- Closes the top of a side brush's gearbox and carries its motor.
- Datum: brush axis, and the gearbox's flat rim at z = 0. Positions are x, y in mm.
- Brush gear at (0, 0): a nylon tip of 2.5 mm rises to z = 1.6 and needs its upper bearing here.
- Gear pins of 2 mm at (7.5, -13) and (22.5, -13); both end at z = 0.5 and need support. The gears on them end at z = -4.5 and z = -0.6.
- Motor at (22.5, -29), shaft down: 24.4 mm can, 6 mm boss, two M2 screws 17 mm apart along x, 22 g.
- The rim's outer edge runs round circles of 14.8 mm radius about the brush and pin axes, and 12.8 mm about the motor.
- Screw bosses for 2.2 mm screws at (16.5, 4.5), (6.5, -29.5) and (-14.5, -5.3).
- Brush torque reaches 0.11 N m in a jam. The gears are greased; dust must stay out.
- 60,000 a year.

Three shafts and a motor meet in this plate, so one moulding sets all their distances. Acetal is chosen because the brush gear's nylon tip runs directly in it, in a 2.7 mm hole, with no separate bush.

The plate is 1.6 mm thick and follows the gearbox's rim, with a round ear at two of the screws; the third, at (16.5, 4.5), lies within the outline.

Each pin enters a 1.98 mm blind hole. Under the plate, 4.4 mm bosses reach down to 0.2 mm above each gear: 4.3 mm long on the lower gear's pin, 0.4 mm on the other. They support the pins and keep the gears from climbing. Small caps on top thicken the plate, which would otherwise leave only 0.9 mm over the holes.

A 6.1 mm hole centres the motor's boss, and two 2.2 mm holes take its screws. All features draw vertically.

The model, in CadQuery:

```python
"""Brush lid. Closes the gearbox and carries the motor; its underside is z = 0, and the brush axis stands at x = -88, y = -78."""

import math
import cadquery as cq

DRAFT = 0.6
THIN = 1.6
SMALL_BOSS = 4.6
SMALL_CLEAR = 2.4
MODULE = 0.5
FACE = 3.4
LEVEL = 3.9
PINION = 12
BRUSH_PINION = 16
WHEEL_TEETH = 48
PIN = 2
PIN_BOSS = 4.4
STAGE = MODULE * (PINION + WHEEL_TEETH) / 2
MOTOR_SCREW_AT = 8.5
MOTOR_BOSS = 6
BRUSH_AT = (-88, -78)
BRUSH_TRAIN = [(-60, STAGE), (0, STAGE), (-90, MODULE * (BRUSH_PINION + WHEEL_TEETH) / 2)]  # way and distance to the next shaft
BRUSH_ROOF = 10.8
BRUSH_GEARS = [BRUSH_ROOF + 5.7 + k * LEVEL for k in range(3)]
BRUSH_PIN_Z = BRUSH_ROOF + 4
BRUSH_LID_Z = BRUSH_ROOF + 17.5
BRUSH_SCREWS = [(-71.5, -73.5), (-81.5, -107.5), (-102.5, -83.3)]


def polar(r, degrees, centre=(0, 0)):
    return centre[0] + r * math.cos(math.radians(degrees)), centre[1] + r * math.sin(math.radians(degrees))


def lean(height, degrees=DRAFT):
    return height * math.tan(math.radians(degrees))


def hull(circles, grow=0):
    """The band round circles (x, y, radius) that are listed anticlockwise."""
    circles = [((x, y), r + grow) for x, y, r in circles]
    pairs = list(zip(circles, circles[1:] + circles[:1]))
    ways = [math.degrees(math.atan2(b[1] - a[1], b[0] - a[0]) - math.acos((ra - rb) / math.dist(a, b))) for (a, ra), (b, rb) in pairs]
    first, radius = circles[0]
    outline = cq.Workplane("XY").moveTo(*polar(radius, ways[0], first))
    for (_, (b, rb)), way, then in zip(pairs, ways, ways[1:] + ways[:1]):
        middle = way + (then - way) % 360 / 2
        outline = outline.lineTo(*polar(rb, way, b)).threePointArc(polar(rb, middle, b), polar(rb, then, b))
    return outline.close()


def post(d, z0, z1, at=(0, 0), draft=DRAFT):
    """A round boss or core pin of diameter d at level z0 that narrows toward z1."""
    height = abs(z1 - z0)
    return cq.Solid.makeCone(d / 2, d / 2 - lean(height, draft), height, cq.Vector(*at, z0), cq.Vector(0, 0, z1 - z0))


BRUSH_SHAFTS = [BRUSH_AT]  # brush, second gear, first gear, motor
for way, distance in BRUSH_TRAIN:
    BRUSH_SHAFTS.append(polar(distance, way, BRUSH_SHAFTS[-1]))


def brush_box(grow):
    radii = (13.2, 13.2, 11.2, 13.2)
    return hull([(*BRUSH_SHAFTS[k], r) for k, r in zip((0, 1, 3, 2), radii)], grow)


motor = BRUSH_SHAFTS[3]
motor_screws = [polar(s * MOTOR_SCREW_AT, 0, motor) for s in (-1, 1)]

lid = (
    brush_box(THIN)
    .extrude(THIN)
    .pushPoints(BRUSH_SCREWS)
    .circle((SMALL_BOSS + 0.6) / 2)
    .extrude(THIN)
    .faces(">Z")
    .workplane(origin=(0, 0, 0))
    .pushPoints([BRUSH_AT])
    .hole(2.7)
    .pushPoints([motor])
    .hole(MOTOR_BOSS + 0.1)
    .pushPoints(motor_screws)
    .hole(2.2)
    .pushPoints(BRUSH_SCREWS)
    .hole(SMALL_CLEAR)
)

for at, z in zip(BRUSH_SHAFTS[1:3], BRUSH_GEARS[1:]):
    end = z + FACE + 0.2 - BRUSH_LID_Z
    lid = (
        lid.union(cq.Workplane(obj=post(PIN_BOSS, 0, end, at)))
        .union(cq.Workplane(obj=post(PIN_BOSS, THIN, THIN + 0.8, at)))
        .cut(cq.Workplane(obj=post(PIN + 2 * 0.2, end, end + 1.5 * 0.2, at, 45)))
    )

pins = (
    cq.Workplane("XY", origin=(0, 0, -6))
    .pushPoints(BRUSH_SHAFTS[1:3])
    .circle((PIN - 0.02) / 2)
    .extrude(BRUSH_PIN_Z + 14.2 - BRUSH_LID_Z + 6)
)

result = lid.cut(pins)
```
